A tool flange sits on a 1:5 taper at the end of a spindle and must be drawn up tight. The shaft ends in an M30 x 1.5 thread, 10 mm long, that starts at the flange's front face. That face is a ring from 34.6 to 58 mm in diameter. Tools with a 60 mm bore or recess are fitted afterwards over this part, and the shallowest recess ends 12 mm in front of the face. At least 1.2 kN of pull is needed so that the taper carries 10.5 N m by friction. It turns at up to 2040 rpm, in water and abrasive slurry. Each machine has two such spindles, so make 80 a year.

The nut has to stay inside a 60 mm bore, yet offer a spanner enough to hold. It is a 50 mm disc, 10 mm thick, with two flats 46 mm apart. That leaves 5 mm all round for the tool to pass and 2 mm at the bottom of the shallowest recess.

Opposite flats keep it balanced, which a single slot would not. The face bears on the flange from 34.6 to 49 mm, inside the 0.5 mm chamfer. Less the flats, that is 910 mm², or 1.3 MPa at 1.2 kN. Face and thread are turned in one chucking so that they stand square and the nut does not push the flange askew. The flats are milled afterwards. Stainless steel 304, passivated, resists the slurry.

CAD program (build123d, mm):

```python
"""Nose nut."""

from build123d import *

PILOT_S = 48
NOSE_THREAD = 30
NOSE_S = 58
NOSE_NUT_D, NOSE_NUT_FLATS = 50, 46
CUT = Mode.SUBTRACT


def boss(d, z0, z1, at=((0, 0),), mode=Mode.ADD):
    with Locations(*[(x, y, (z0 + z1) / 2) for x, y in at]):
        Cylinder(d / 2, abs(z1 - z0), mode=mode)


def bore(d, z0, z1, at=((0, 0),)):
    boss(d, z0, z1, at, CUT)


with BuildPart() as nut:
    boss(NOSE_NUT_D, 0, NOSE_S - PILOT_S)
    chamfer(nut.edges().filter_by(GeomType.CIRCLE), 0.5)
    Box(NOSE_NUT_FLATS, 2 * NOSE_NUT_D, NOSE_NUT_D, mode=Mode.INTERSECT)  # spanner flats
    bore(NOSE_THREAD, 0, NOSE_S - PILOT_S)

result = nut.part
```
